A small gear pocket in a robot's tilting wrist needs its lid, which also holds the outer end of a gear shaft. Measure from the tilt axis, x toward the tool, and upward from the joint plane.

A round pivot flange, 78 mm across, stands up through the joint on the tilt axis. It is bolted to the housing, and the gear pocket runs on under its edge. The gear shaft is at (57, 0). Its ball bearing, 10 × 19 × 5, sticks out 4 mm above the joint and is loaded sideways with about 1 kN at peak; the gear mesh depends on its place. The housing offers M4 threads at (66, ±22) and (38, ±36), and 4 mm pins at (54, ±29).

A fixed drum face, 100 mm across on the tilt axis, lies 7.5 mm above the joint, and the lid swings under it. Outside that circle 9 mm are free. Grease inside, weld dust outside. 600 a year.

The lid is flat, but it carries a bearing, so it is milled from aluminium plate and its seat is bored.

Under the drum only 7.5 mm are free. I make the lid 6.5 mm and keep 1 mm of air. The bearing seat is 4 mm deep, with a 0.7 mm relief so that the turning shaft and inner ring touch nothing. That leaves just 1.8 mm of floor, so a round boss raises the lid to 8 mm over most of it. It is centred at x = 60 rather than 57, which keeps its edge at 52 mm, outside the drum's 50 mm radius.

Countersunk screws have clearance in their holes and could let the bearing creep under 1 kN. Two reamed pin holes fix its place instead, and keep it through every reopening.

A 78.2 mm opening clears the pivot flange, and the outline follows it with a rim about 7 mm wide. The lid alone doesn't seal: the 0.1 mm gap round the flange opens into the gear pocket, and would let grease out and weld dust in. Flange and lid don't move against each other, so I close the gap with flange sealant, and the joint face too. The lid can't be lifted under the drum, so it goes on before the flange: sealant coats the joint face each time the lid is fitted, and fills this gap each time the flange is bolted in. A thin film on the flange's edge is enough for 0.1 mm; a thick bead would be pushed up against the drum. The sealant isn't drawn.

The part in CadQuery (millimetres):

```python
"""Tilt lid."""

import math
import cadquery as cq

LEAD_IN = 0.5
CLEARANCE = {3: 3.4, 4: 4.5, 5: 5.5, 6: 6.6, 8: 9, 10: 11, 16: 18.5}
# Bearing seats k5 to m5, and M6 to N6
SMALL_BEARING = dict(bore=10, outside=19, width=5, journal=10.006, housing=18.99)  # 61800
PIVOT_FLANGE = 78
TILT_RADIUS = 46
TILT_JOINT = 78
TILT_LID = 6.5
TILT_LID_SCREWS, TILT_LID_BOSS, TILT_LID_PLATE = [(66, -22), (66, 22), (38, -36), (38, 36)], (60, 0, 8), 8
TILT_LID_DOWELS = [(54, -29), (54, 29)]
WRIST_GEAR = dict(module=1.5, teeth=19, low=49, high=56, backlash=0.02)


def polar(radius, angle, about=(0, 0)):
    return about[0] + radius * math.cos(math.radians(angle)), about[1] + radius * math.sin(math.radians(angle))


def heading(a, b):
    return math.degrees(math.atan2(b[1] - a[1], b[0] - a[0]))


SUNK_HEAD = 2.24


def centres(a, b):
    return a["module"] * (a["teeth"] + b["teeth"]) / 2


WRIST_CENTRES = centres(WRIST_GEAR, WRIST_GEAR)
BEVEL_SHAFT = (2 * WRIST_CENTRES, 0)

# The outline wraps the pivot and two corners, with straight tangents between them
CORNER_RADIUS = 11
upper, lower = (TILT_JOINT - 12, TILT_RADIUS - 12), (TILT_JOINT - 12, 12 - TILT_RADIUS)
outward = heading((0, 0), upper) + math.degrees(math.acos((TILT_RADIUS - CORNER_RADIUS) / math.hypot(*upper)))

lid = (
    cq.Workplane("XY")
    .moveTo(*polar(CORNER_RADIUS, 0, upper))
    .threePointArc(polar(CORNER_RADIUS, outward / 2, upper), polar(CORNER_RADIUS, outward, upper))
    .lineTo(*polar(TILT_RADIUS, outward))
    .threePointArc((-TILT_RADIUS, 0), polar(TILT_RADIUS, -outward))
    .lineTo(*polar(CORNER_RADIUS, -outward, lower))
    .threePointArc(polar(CORNER_RADIUS, -outward / 2, lower), polar(CORNER_RADIUS, 0, lower))
    .close()
    .extrude(TILT_LID)
)
boss = cq.Workplane("XY").center(*TILT_LID_BOSS[:2]).circle(TILT_LID_BOSS[2]).extrude(TILT_LID_PLATE)

# Pinion bearing seat and shaft relief
seat = SMALL_BEARING["housing"] / 2
bearing = (
    cq.Workplane("XZ")
    .polyline([(0, 0), (seat + LEAD_IN, 0), (seat, LEAD_IN), (seat, 4), (15 / 2, 4), (15 / 2, 4.7), (0, 4.7)])
    .close()
    .revolve(360, (0, 0, 0), (0, 1, 0))
    .translate((*BEVEL_SHAFT, 0))
)

# Flange sealant fills the gap round the pivot flange and coats the joint face; not drawn
result = (
    lid.union(boss)
    .cut(bearing)
    .copyWorkplane(cq.Workplane("XY", origin=(0, 0, TILT_LID)))
    .pushPoints([(0, 0)])
    .hole(PIVOT_FLANGE + 0.2)
    .pushPoints(TILT_LID_DOWELS)
    .hole(4.02)
    .pushPoints(TILT_LID_SCREWS)
    .cskHole(CLEARANCE[4], SUNK_HEAD * 4, 90)
)
```
